This moulding crowns the front of a corner cupboard in the French provincial manner and must rise into a central arch. It fixes to a flat frame 1,040 mm wide and 30 mm thick, reached from behind. Heights are from the floor. The frame's top edge is level at 1,830 mm and rises in the middle, over a width of 489 mm, to 1,952 mm; all of that edge must be hidden from the front. Below, door tops stand 12.8 mm proud of the frame, at 1,708 mm near the sides and 1,840 mm at the centre, and swing outwards. The ends must keep to 45° lines that pass 522 mm from the centreline at the frame's face and widen forwards. The room allows 2,200 mm in height. The workshop has no carver and makes 40 a year.

With no carver, the arch has to come from a router, so one section runs the whole length and nothing is undercut from the front. The blank is pine glued up from strips, since a single board this deep would be costly and less stable.

The section is 72 mm high and 55 mm deep. Its lower edge is level at 1,758 mm, 50 mm above the door tops. It then rises 139 mm through arcs of 140, 210 and 140 mm radius, over a width of 559 mm. That is wider than the frame's own arch, so the frame's edge stays hidden, and the crown reaches 1,969 mm.

Rounds, steps and a 28 mm cove bring the profile forward by 51 mm from bottom to top. Five screws from behind enter 15 mm, on a line 41 mm above the lower edge where the section is about 25 mm thick. The ends are mitred at 45°.

CAD program (CadQuery, mm):

```python
"""Cornice, drawn as seen from the front.

x runs from the middle, y up from the level lower edge, which lies 1758 above the floor.
The front is at z = 0 and the back, which lies on the frame, at z = -55.
"""

from math import cos, radians, sin
import cadquery as cq

HALF, OPENING, THICK = 520, 460, 30  # from the middle to a stile's edges; thickness of frame and doors
LAND = 2
CORNICE_H, CORNICE_T = 72, 55
CORNICE_ARCH = [(140, 53), (210, -106), (140, 53)]
CORNICE_MOULD = [("round", 6), ("flat", 12), ("step", 3), ("cove", 28), ("step", 3), ("flat", 5), ("round", 8), ("flat", 5), ("step", 3)]
SCREWS = {"trim": (4, 45)}  # diameter, length
PILOT = {4: 2.8}
CORNICE_END = HALF + CORNICE_T


def arch(outline, half, shift=0, way=1):
    """A central arch with level ends, from left to right, or back if way is -1; shift raises it in parallel."""
    (foot, turn), (crown, _), _ = CORNICE_ARCH
    s, c = sin(radians(turn)), cos(radians(turn))
    foot_x = (foot + crown) * s
    turn_x = (crown + shift) * s
    turn_y = foot - (foot - shift) * c
    return (
        outline.lineTo(-way * foot_x, shift)
        .radiusArc((-way * turn_x, turn_y), -way * (foot - shift))
        .radiusArc((way * turn_x, turn_y), way * (crown + shift))
        .radiusArc((way * foot_x, shift), -way * (foot - shift))
        .lineTo(way * half, shift)
    )


def mould_section(plane, mould):
    """The waste in front of a moulding; x is the distance from the lower edge, y runs forward and is 0 at the cornice's front."""
    bottom = -sum(size for kind, size in mould if kind != "flat")
    x, y = 0, bottom
    outline = cq.Workplane(plane).moveTo(x, y)
    for kind, size in mould:
        x += size * (kind != "step")
        y += size * (kind != "flat")
        if kind in ("flat", "step"):
            outline = outline.lineTo(x, y)
        else:
            outline = outline.radiusArc((x, y), size if kind == "round" else -size)
    return outline.lineTo(x, 1).lineTo(-5, 1).lineTo(-5, bottom).close()


def cut_moulding(body, path, mould):
    """Runs a moulding along the path."""
    for edge in path.wire().edges().vals():
        way = edge.tangentAt(0)
        across = cq.Plane(origin=edge.startPoint(), xDir=cq.Vector(-way.y, way.x, 0), normal=way)
        body = body.cut(mould_section(across, mould).sweep(edge))
    return body


# The board, with both ends bevelled to the walls
outline = arch(cq.Workplane("XY").moveTo(-CORNICE_END, CORNICE_H), CORNICE_END, CORNICE_H)
outline = arch(outline.lineTo(CORNICE_END, 0), CORNICE_END, way=-1)
cornice = (
    outline.close()
    .extrude(-CORNICE_T)
    .faces("<Z")
    .edges("<X or >X")
    .chamfer(CORNICE_T - LAND)
)

cornice_edge = arch(cq.Workplane("XY").moveTo(-CORNICE_END, 0), CORNICE_END)
cornice = cut_moulding(cornice, cornice_edge, CORNICE_MOULD)

# Pilot holes for the screws that come through the frame from behind
screw_line = arch(cq.Workplane("XY").moveTo(-(OPENING - 30), 41), OPENING - 30, 41).wire().val()
d, length = SCREWS["trim"]
pilots = (
    cq.Workplane("XY", origin=(0, 0, -CORNICE_T))
    .pushPoints(screw_line.positions([0, 0.25, 0.5, 0.75, 1]))
    .circle(PILOT[d] / 2)
    .extrude(length + 1 - THICK)
)

result = cornice.cut(pilots)
```
